Two upright 6 mm steel rods carry the shelf of a hot laboratory bath, and the user raises or lowers it by their upper ends. Each rod ends in a flat shoulder with an M4 stud 10 mm long above it, and needs a grip there. The rod slides in a guide with a 6.2 mm bore and must not drop through it when its lock is loosened. The grip sees a pull of about 10 N, and the rod's lower end stands in liquid at up to 200 °C. The yearly number is 600.

Heat comes up the rod to the fingers, so the grip should be a poor conductor that doesn't soften. PTFE does both and shrugs off oil and steam. It is weak, but 10 N over some 8 mm of M4 thread is almost nothing.

It is turned from bar: a plain cylinder, 13 mm across and 16 mm high. Two fingers can hold that, and it is twice the width of the guide's bore, so it stops the rod from falling through.

The blind hole is tapped 11.5 mm deep, more than the stud's 10 mm, so the cap seats on the rod's shoulder before the thread runs out. The drill's point leaves 2 mm of solid material at the top, and no metal shows where the hand rests. The upper edge has a 1.5 mm radius for the fingers.

The model, in CadQuery:

```python
"""Rod cap."""

import cadquery as cq

CAP_D = 13
CAP_H = 16


def turned(*points):
    """A body of revolution about z, from (diameter, z) corners."""
    profile = [(0, points[0][1]), *[(d / 2, z) for d, z in points], (0, points[-1][1])]
    return cq.Workplane("XZ").polyline(profile).close().revolve(360, (0, 0, 0), (0, 1, 0))


def drilled(d, depth, tap=None, tap_depth=0):
    """What a drill, and a tap after it, take away under z = 0."""
    thread = [(d, -tap_depth), (tap, -tap_depth)] if tap else []
    return turned((0.01, -depth - 0.3 * d), (d, -depth), *thread, (tap or d, 0))


hole = drilled(3.3, 13, 4, 11.5)
cap = (
    cq.Workplane("XY")
    .circle(CAP_D / 2)
    .extrude(CAP_H)
    .faces(">Z")
    .edges()
    .fillet(1.5)
    .cut(hole.rotate((0, 0, 0), (1, 0, 0), 180))
)

result = cap
```
